Each of a beading machine's two shafts carries its roll on a 59.97 mm seat that ends at a shoulder 85 mm across, with a 2.5 mm radius in the corner. The roll's back must stand 55 mm in front of that shoulder, and a distance piece between them takes the pull of the roll's nut and the end thrust of the work; two opposite keys, 18 mm wide and 4 mm proud of the seat, drive the roll and end 45.8 mm in front of the shoulder. As shells hang round the lower shaft, nothing here may exceed the 126 mm of the roll's crests, and dust and scale get everywhere; 120 pieces a year cover both shafts.

A plain ring does this job: 55 mm long, turned from C45 tube, with its outside at 85 mm to match the shoulder. That keeps it well inside the roll's crests and gives the nut's pull a ring of steel 12.5 mm wide to pass through.

The keys are longer than the roll's bore, which the recess for its nut shortens to 36 mm. They reach 55 − 45.8 = 9.2 mm into the spacer, so it needs two keyways as well, 18 mm wide and 4.4 mm deep. They are broached, and therefore run right through.

At the shoulder end the bore has a 3 mm chamfer. Without it the ring would ride up on the shaft's 2.5 mm radius and never meet the shoulder. The other end has 1 mm.

The bore is ground to 60 mm, which leaves 0.03 mm on the seat, so the ring slides on by hand but stays concentric. It is blackened.

The model, in CadQuery:

```python
"""Roll spacer."""

import cadquery as cq

SHAFT_D = 85
ROLL_SEAT = 60
SEAT_R = 2.5
SPACER_L = 55
ROLL_KEY = (18, 11, 45)  # DIN 6885 AB: width, height, length
KEY_DEPTHS = {12: (5, 3.3), 18: (7, 4.4)}  # by width: in the shaft, in the hub
KEYWAY_R = 0.5
EDGE = 0.5

# A plain ring with broken edges, its bore chamfered wider at the top
part = (
    cq.Workplane("XY")
    .circle(SHAFT_D / 2)
    .extrude(SPACER_L)
    .edges("%CIRCLE")
    .chamfer(EDGE)
    .faces(">Z")
    .workplane()
    .hole(ROLL_SEAT)
)
part = part.faces("<Z").edges(cq.selectors.RadiusNthSelector(0)).chamfer(1)
part = part.faces(">Z").edges(cq.selectors.RadiusNthSelector(0)).chamfer(SEAT_R + 0.5)

# Two opposite keyways, on +x and -x
width = ROLL_KEY[0]
keyways = (
    cq.Workplane("XY")
    .rect(ROLL_SEAT + 2 * KEY_DEPTHS[width][1], width)
    .extrude(SPACER_L)
    .edges("|Z")
    .fillet(KEYWAY_R)
)

result = part.cut(keyways)
```
